Design the small gear that drives a servo's output wheel. It turns on a fixed pin together with a larger wheel, which is made separately. Heights are from the lower shim's face.
- Pin: hardened steel, 4 mm, through the whole gear.
- Shims face each other 10.9 apart; the gear needs about 0.3 of end play between them.
- The larger wheel, 4 wide with a 10 H6 bore, lies from 0 to 4 and passes on 8.7 N m at stall.
- Output wheel: 41 teeth, module 1, 20 degrees, shift -0.35, axis 26.5 away, teeth from 4.6 to 10.6.
- Tooth force at the output wheel: 1.24 kN for half a second. Speed up to 284 rpm, both ways, in grease.
- Yearly need: 4,000.

The centre distance leaves 12 teeth of module 1. They are shifted out by 0.35, against undercut and to suit the wheel.

The larger wheel sits right beside these teeth, so a hob could not run out if both were one piece. This part therefore ends in a ground spigot, 4 long, for the wheel. At 10.044 across it lies just under the 10.2 root circle: the hob passes over it, and the tooth ends form the wheel's shoulder. With h6 on the spigot and H6 in the bore, at least 0.024 mm of interference remains to carry the torque.

The teeth are 6.6 long and cover the output wheel's full width. The whole part is 10.6 long, which leaves 0.3 of end play, and its own two ends run on the shims.

The force calls for hard flanks, so it is turned and hobbed in 16MnCr5 and case-hardened. Bore and spigot are then ground; the bore is 4.05, to run on the pin.

The part in build123d (millimetres):

```python
"""Third pinion, drawn upside down: z = 0 is its upper, toothed end, 10.6 above the lower shim's face, and z runs down to the spigot's end."""

import math
from build123d import *

UP = (Align.CENTER, Align.CENTER, Align.MIN)


def polar(centre, radius, degrees):
    return centre[0] + radius * math.cos(math.radians(degrees)), centre[1] + radius * math.sin(math.radians(degrees))


LEAD_IN = 0.3
MODULE = {1: 0.5, 2: 0.6, 3: 0.8, 4: 1.0}
PINION_TEETH = {1: 14, 2: 12, 3: 12, 4: 12}
SHIFT = {1: 0.25, 2: 0.35, 3: 0.35, 4: 0.35}  # the pinion's; its wheel has the same, negative
PRESSURE_ANGLE, BACKLASH = 20, 0.05
WHEEL_W = {1: 2.6, 2: 3, 3: 4, 4: 6}
PINION_W = {0: 5, 1: 4, 2: 4.6, 3: 6.6}
SPIGOT_D = {1: 6, 2: 8, 3: 10, 4: 13}
SPIGOT_PRESS = {1: 0.032, 2: 0.036, 3: 0.044, 4: 0.044}  # at least twice the bands of an h6 spigot in an H6 bore
PIN_D = {1: 3, 2: 4, 3: 4}
GEAR_PLAY = 0.05  # bore over the bought pin


def hole(at, d, mouth, end, lead=LEAD_IN):
    """The room of a hole along z, with a lead-in at its mouth."""
    way = math.copysign(1, end - mouth)
    with BuildPart() as solid:
        with BuildSketch(Plane((*at, 0), (1, 0, 0), (0, -1, 0))):
            with BuildLine():
                Polyline((0, mouth), (d / 2 + lead, mouth), *([(d / 2, mouth + way * lead)] if lead else []), (d / 2, end), (0, end), close=True)
            make_face()
        revolve(axis=Axis((*at, 0), (0, 0, 1)))
    return solid.part


def tip_d(module, teeth, shift):
    return module * (teeth + 2 + 2 * shift)


def gear_outline(module, teeth, shift):
    """Involute teeth with rounded roots; a tooth points along +x."""
    alpha, pitch = math.radians(PRESSURE_ANGLE), module * teeth / 2
    base, tip, root = pitch * math.cos(alpha), tip_d(module, teeth, shift) / 2, pitch + module * (shift - 1.25)
    start = max(base * 1.001, root + 0.35 * module)
    involute = lambda angle: math.tan(angle) - angle
    thick = module * (math.pi / 2 + 2 * shift * math.tan(alpha)) - BACKLASH
    half = lambda r: math.degrees(thick / (2 * pitch) + involute(alpha) - involute(math.acos(base / r)))
    radii = [start + (tip - start) * t for t in (0, 0.15, 0.4, 0.7, 1)]
    step = 360 / teeth
    with BuildSketch() as outline:
        with BuildLine():
            for k in range(teeth):
                rising, falling = ([polar((0, 0), r, k * step + side * half(r)) for r in radii] for side in (-1, 1))
                Spline(*rising)
                ThreePointArc(rising[-1], polar((0, 0), tip, k * step), falling[-1])
                Spline(*falling)
                ThreePointArc(falling[0], polar((0, 0), root, (k + 0.5) * step), polar((0, 0), start, (k + 1) * step - half(start)))
        make_face()
    return outline.sketch


n = 3

teeth = gear_outline(MODULE[n + 1], PINION_TEETH[n + 1], SHIFT[n + 1])
length, bore = PINION_W[n] + WHEEL_W[n], PIN_D[n] + GEAR_PLAY
mouths = [hole((0, 0), bore, 0, length), hole((0, 0), bore, length, 0)]
with BuildPart() as gear:
    extrude(teeth, PINION_W[n], dir=(0, 0, 1))
    with Locations((0, 0, PINION_W[n])):
        Cylinder((SPIGOT_D[n] + SPIGOT_PRESS[n]) / 2, WHEEL_W[n], align=UP)
    chamfer(gear.edges().group_by(Axis.Z)[-1], LEAD_IN)
    add(mouths, mode=Mode.SUBTRACT)

result = gear.part
```
